We need the floor of a bench instrument, 600 a year. Datum: middle of the front edge, underside; x right, y rearward.

- Side panels: their inner bends begin at x ±137. Their bottom flanges lie under the floor, with M4 screws from below at x ±130.5, y 71.75 and 251.75. Their upright end flanges fill the corners beyond x ±122.
- Front and rear panels: against y 0 and 323.5, M4 at x ±70, 9.5 up.
- Feet: M4 at x ±105, y 34.25 and 289.25.
- Power supply: M3 from below at x -103 and -37, y 166 and 244.
- Lamp driver: M3 from below at x 70, y 205 and 255.
- Post: M6 from below at (122, 275), 2.5 mm locating pin at (122, 281.4).
- Earth studs: M4 at (25, 300) and (70, 300).

The feet share 190 N; the post adds 15 N sideways. Cooling air enters here, without a fan.

The walls, feet, supply and post bolt to this floor, so it should be one flat piece with accurate holes. I cut it by laser from 1.5 mm DC01 steel and fold two flanges; each foot carries about 50 N.

The flanges stand at front and rear only, 18 mm high, because the side panels bring their own. They end at x ±121, 1 mm short of the side panels' end flanges. The plain side edges stop at ±136.5, which keeps them 0.5 mm off the bends.

Screws that enter from outside need threads, and 1.5 mm sheet holds too few turns. Their holes are therefore 5.4 mm, for M4 clinch nuts. Supply and driver have threads of their own, so they get 3.4 mm clearance holes.

The four nuts for the side panels sit at x ±129.5, 7 mm from the floor's side edges. An M4 clinch nut needs 6.9 mm, or the edge bulges and the nut holds less; at the brief's ±130.5 it would have only 6 mm. I therefore ask the side panels' designer to move the four screw holes in the bottom flanges in 1 mm, to x ±129.5 too.

Nine slots of 4 x 50 mm in the free floor ahead of the lamp driver let in air through about 1,770 mm². The steel is powder-coated.

CAD program (build123d, mm):

```python
"""Chassis."""

from collections import namedtuple
from math import radians, tan
from build123d import *

UP = (0, 0, 1)
RIGHT = (1, 0, 0)
LEFT = (-1, 0, 0)
BACK = (0, 1, 0)
FORWARD = (0, -1, 0)
DRILL_POINT = 0.3  # height of the point in diameters
Thread = namedtuple("Thread", "d pitch")
M3 = Thread(3, 0.5)
M4 = Thread(4, 0.7)
M6 = Thread(6, 1)
PRESSURE_PORT = Thread(4.83, 0.794)  # 10-32 UNF coned port for 1/16 inch capillary
TUBE_STOP = 11
TUBE_POCKET = 1.65
CONE_ANGLE, CONE_TOP = 40, 6.7
CONE_TIP = 2  # the cone ends at its cutter's diameter, just short of the tube's pocket
CLEAR = {M3: 3.4, M4: 4.5, M6: 6.6}
CLINCH_HOLE = {M3: 4.2, M4: 5.4}
Drilling = namedtuple("Drilling", "at along d depth thread length flat reamed sink coned", defaults=(None, 0, False, False, 0, False))
Turned = namedtuple("Turned", "outside inside holes", defaults=((), ()))  # outlines of (diameter, z[, arc radius])
Flange = namedtuple("Flange", "side height start end holes", defaults=((),))  # holes: (along, height, d)
Sheet = namedtuple("Sheet", "box openings flanges way thickness", defaults=((), 1, 1.5))  # openings: (x, y, d) or (x, y, w, h, r)


def corners(x, y, w, h):
    return [(x + sx * w / 2, y + sy * h / 2) for sy in (-1, 1) for sx in (-1, 1)]


def place(origin, z=UP, x=None):
    """A frame at origin whose z points that way."""
    return Location(Plane(origin, x_dir=x or (BACK if abs(Vector(z).X) > 0.99 else Vector(RIGHT) - Vector(z) * Vector(z).X), z_dir=z))


def tap_drill(thread):
    return round((thread.d - thread.pitch) * 20) / 20


def cone_depth(d):
    """How deep in a coned port the seat has this diameter."""
    return CONE_TOP + (tap_drill(PRESSURE_PORT) - d) / 2 / tan(radians(CONE_ANGLE / 2))


def half_section(shape):
    """The sketch that is revolved to give a turned shape."""
    inside = shape.inside or [(0, shape.outside[0][1]), (0, shape.outside[-1][1])]
    loop = [*shape.outside, *reversed(inside), shape.outside[0]]
    with BuildSketch(Plane.XZ) as section:
        with BuildLine():
            for a, b in zip(loop, loop[1:]):
                if len(b) == 3:
                    RadiusArc((a[0] / 2, a[1]), (b[0] / 2, b[1]), -b[2])
                elif a[:2] != b[:2]:
                    Line((a[0] / 2, a[1]), (b[0] / 2, b[1]))
        make_face()
    return section.sketch


def drill(holes):
    """Cuts drilled, reamed, countersunk and tapped holes and ports into the part that is being built."""
    seat = [(CONE_TIP, cone_depth(CONE_TIP)), (TUBE_POCKET, cone_depth(CONE_TIP)), (TUBE_POCKET, TUBE_STOP), (0, TUBE_STOP)]
    for h in holes:
        mouth = [(h.sink, 0), (h.d, (h.sink - h.d) / 2)] if h.sink else [(h.thread.d, 0), (h.thread.d, h.length), (h.d, h.length)] if h.thread else [(h.d, 0)]
        cutter = Turned([*mouth, (h.d, h.depth), *(seat if h.coned else [(0, h.depth + (0 if h.flat else DRILL_POINT * h.d))])])
        add(place(h.at, h.along) * Solid.revolve(half_section(cutter).face(), 360, Axis.Z), mode=Mode.SUBTRACT)


def figures(openings, z=0.0):
    """A sketch of circles (x, y, d) and rectangles (x, y, width, height, corner radius)."""
    with BuildSketch(Plane.XY.offset(z)) as sketch:
        for x, y, *size in openings:
            with Locations((x, y)):
                if len(size) == 1:
                    Circle(size[0] / 2)
                elif not size[2]:
                    Rectangle(*size[:2])
                elif 2 * size[2] == min(size[:2]):
                    SlotOverall(max(size[:2]), min(size[:2]), rotation=90 * (size[1] > size[0]))
                else:
                    RectangleRounded(*size)
    return sketch.sketch


WIDTH, DEPTH = 280, 325
SHEET, BEND_R = 1.5, 1.5
BEND = SHEET + BEND_R
REAR_SEAM = DEPTH - SHEET
POST_X, POST_Y = 122, 275
POST_D = 13
POST_GROUND = POST_D - 0.05
KEY_PIN = 2.5
KEYWAY_DEPTH = 1.5
SUPPLY_AT = (-70, 205)
SUPPLY_SCREWS = corners(0, 0, 66, 78)
LAMP_DRIVER_AT = (70, 230)
LAMP_DRIVER_SCREWS = [(0, -25), (0, 25)]
EARTHS = [  # the first takes the mains earth, the second the wires to all other panels
    ("Chassis", (70, 300)), ("Chassis", (25, 300)), ("Rear panel", (10, 60)), ("Left panel", (300, 90)), ("Right panel", (300, 110)), ("Deck", (-70, 228)), ("Bulkhead", (-5, 40)),
]
LIP = 18
LIP_NUT = 9.5
SIDE_NUT = 10.5  # from the case's sides; leaves 7 to the floor's edges, where an M4 clinch nut needs 6.9
LIP_END = WIDTH / 2 - LIP - 1
FLOOR_NUTS = (-70, 70)
BOTTOM_SCREWS = corners(0, REAR_SEAM / 2, WIDTH - 2 * SIDE_NUT, 180)
FEET_AT = corners(0, REAR_SEAM / 2, 210, 255)
VENT_W = 4
POST_STUD = (POST_X, POST_Y + POST_GROUND / 2 - KEYWAY_DEPTH + KEY_PIN / 2 + 0.2)


def shifted(points, x, y, *size):
    return [(x + u, y + v, *size) for u, v in points]


def earth_holes(panel):
    return [(*at, M4.d) for name, at in EARTHS if name == panel]


def end_flanges(sides, start, end, nuts, reliefs=()):
    """The flanges at front and rear; reliefs are notches in the front one."""
    return [Flange(side, LIP, start, end, [*((at, LIP_NUT, CLINCH_HOLE[M4]) for at in nuts), *notches]) for side, notches in zip(sides, (reliefs, ()))]


CHASSIS = Sheet(
    (BEND + 0.5 - WIDTH / 2, WIDTH / 2 - BEND - 0.5, 0, REAR_SEAM),
    [
        *shifted(BOTTOM_SCREWS + FEET_AT, 0, 0, CLINCH_HOLE[M4]),
        *shifted(SUPPLY_SCREWS, *SUPPLY_AT, CLEAR[M3]),
        *shifted(LAMP_DRIVER_SCREWS, *LAMP_DRIVER_AT, CLEAR[M3]),
        *earth_holes("Chassis"), (POST_X, POST_Y, CLEAR[M6]), (*POST_STUD, KEY_PIN),
        *((x, 150, VENT_W, 50, VENT_W / 2) for x in range(0, 90, 10)),
    ],
    end_flanges(("-y", "+y"), -LIP_END, LIP_END, FLOOR_NUTS),
)
SIDE_WAYS = {"+x": RIGHT, "-x": LEFT, "+y": BACK, "-y": FORWARD}


def sheet_base(sheet):
    """The corners of what stays flat: x0, x1, y0, y1."""
    bent = [flange.side for flange in sheet.flanges]
    return [edge + sign * BEND * (side in bent) for edge, side, sign in zip(sheet.box, ("-x", "+x", "-y", "+y"), (1, -1, 1, -1))]


def flange_point(sheet, flange, along, height, inset=0.0):
    """A point on a flange's outer face, or inset behind it."""
    edge = sheet.box[("-x", "+x", "-y", "+y").index(flange.side)] - inset * sum(SIDE_WAYS[flange.side])
    return Vector(edge, along, sheet.way * height) if "x" in flange.side else Vector(along, edge, sheet.way * height)


def flange_section(sheet, flange):
    out = Vector(SIDE_WAYS[flange.side])
    plane = Plane(flange_point(sheet, flange, (flange.start + flange.end) / 2, BEND, BEND), x_dir=out, z_dir=out.cross(Vector(0, 0, sheet.way)))
    with BuildSketch(plane) as section:
        Circle(BEND)
        Circle(BEND_R, mode=Mode.SUBTRACT)
        Rectangle(BEND, BEND, align=(Align.MIN, Align.MAX), mode=Mode.INTERSECT)
        with Locations((BEND_R, 0)):
            Rectangle(SHEET, flange.height - BEND, align=(Align.MIN, Align.MIN))
    return section.sketch


sheet = CHASSIS

x0, x1, y0, y1 = sheet_base(sheet)
with BuildPart() as panel:
    extrude(figures([((x0 + x1) / 2, (y0 + y1) / 2, x1 - x0, y1 - y0, 0 if sheet.flanges else 1)]), sheet.way * sheet.thickness)
    if sheet.openings:
        extrude(figures(sheet.openings), sheet.way * sheet.thickness, mode=Mode.SUBTRACT)
    for flange in sheet.flanges:
        extrude(flange_section(sheet, flange), (flange.end - flange.start) / 2, both=True)
        drill(Drilling(flange_point(sheet, flange, along, height), -Vector(SIDE_WAYS[flange.side]), d, SHEET, flat=True) for along, height, d in flange.holes)

result = panel.part
```
